- Part of a stack that makes a swimming robot heavy enough to float level: about 300 g from four plates. Twenty plates a year.
- Datum: midway between two M3 inserts, 34 mm apart across the robot, in the underside of a tray. The stack hangs from that face.
- The hull's inner wall below is an ellipse centred 2 mm above the face. Its half axes are 39 mm across by 25 mm down at 22 mm ahead of the datum, and it widens aft.
- A compass sits 8 mm above the stack.
- The screw heads mustn't stand out below.
- Dry inside, but a leak may wet it.

The compass rules out plain steel, so I use 316 stainless, which is practically non-magnetic and doesn't mind a leak. A plate of 44 by 54 by 4 mm weighs 9.3 cm³ · 8 = 74 g, and four make 297 g. A single 16 mm block would need milling or a much stronger laser; 4 mm sheet is simply laser-cut and tumbled.

The stack reaches 16 mm below the tray. Square front corners would all but touch the hull there, so all corners have a 5 mm radius.

Two 4 mm holes leave M3 screws some play. Both are countersunk to 7 mm, which takes the whole head. Only the lowest plate needs that, but with all plates alike the technician can't stack them in the wrong order.

The model, in build123d:

```python
"""Ballast plate, drawn upside down: z = 0 is the face toward the tray, and the countersunk face at z = 4 points down in the robot."""

from build123d import *

BALLAST_SIZE = (44, 54, 4)
BALLAST_CORNER = 5
BALLAST_HOLES = (-17, 17)
BALLAST_HOLE_D = 4
BALLAST_SINK_D = 7
UNDER = (Align.CENTER, Align.CENTER, Align.MAX)


def holes(places, d, depth, lead_in=0):
    """Flat-bottomed holes that go into the face at each place."""
    with Locations(*places):
        Cylinder(d / 2, depth, align=UNDER, mode=Mode.SUBTRACT)
        if lead_in:
            Cone(d / 2, d / 2 + lead_in, lead_in, align=UNDER, mode=Mode.SUBTRACT)


with BuildPart() as plate:
    with BuildSketch():
        RectangleRounded(*BALLAST_SIZE[:2], BALLAST_CORNER)
    extrude(amount=BALLAST_SIZE[2])
    holes([(0, y, BALLAST_SIZE[2]) for y in BALLAST_HOLES], BALLAST_HOLE_D, BALLAST_SIZE[2], (BALLAST_SINK_D - BALLAST_HOLE_D) / 2)

result = plate.part
```
